Behind each battery socket of an electric aircraft, one conductor per pole must spread the battery's current to two motor leads, one at each end.

- Datum: the middle of the socket's back, at the height of the pole.
- The pole has two M5 threads, at 12 mm left and right.
- The leads end in M5 ring lugs, 12 mm wide and 2 mm thick, which point outward. Some places take a second lug behind the conductor, either for a link to the other battery's like pole or for the electronics' lead.
- The socket's back is recessed for lugs and screw heads from 40 mm outward. The socket ends at 70 mm.
- The opposite pole's centre line is 22 mm away, at 48.75 V.
- Each lead draws 82 A in hover and 205 A for seconds. The electronics' lead adds 23 A (41 A peak). The link carries little until one battery drops out, then up to 2 × 82 + 23 = 187 A in hover.
- Damp air and vibration.
- 24,000 a year.

Low loss in little room calls for copper. A flat strip is enough: every joint lies in one plane, so the piece is blanked and pierced, then tinned against corrosion.

The strip is 16 mm wide and 3 mm thick. At a hole, (16 − 5.5) × 3 = 31.5 mm² remains, which carries 82 A at 2.6 A/mm² and the short peaks at 6.5 A/mm². Where the electronics' lead joins, these become 105 A at 3.3 A/mm² and 7.8 A/mm². With one battery out, the linked end of the other's strip carries 82 + 187 = 269 A at 8.5 A/mm² until the aircraft has landed. The 34 mm between pole and lug has about 12 µΩ, so it makes less than 0.1 W in hover with a motor lead alone. With one battery out it makes 0.9 W, which warms the 44 g strip by only about 3 K a minute.

The inner holes match the pole at ±12 mm. The outer ones are at ±46 mm, because half a 12 mm lug then just reaches the recess's edge at 40 mm. A length of 108 mm leaves 8 mm beyond the last holes. The neighbouring pole's strip, if equally wide, lies 6 mm away, which leaves room for an insulating rib. All holes are 5.5 mm, and the piece works either way round.

The model, in CadQuery:

```python
"""Bus bar."""

import cadquery as cq

BOTH = (1, -1)

BUS = (108, 16, 3)
BUS_SCREW_X = 12
BUS_LUG_X = 46


def bus_bar_holes():
    return [(s * x, 0) for s in BOTH for x in (BUS_SCREW_X, BUS_LUG_X)]


result = (
    cq.Workplane("XY")
    .box(*BUS, centered=(True, True, False))
    .edges("|Z")
    .fillet(3)
    .faces(">Z")
    .workplane(origin=(0, 0, BUS[2]))
    .pushPoints(bus_bar_holes())
    .hole(2 * 2.75)
)
```
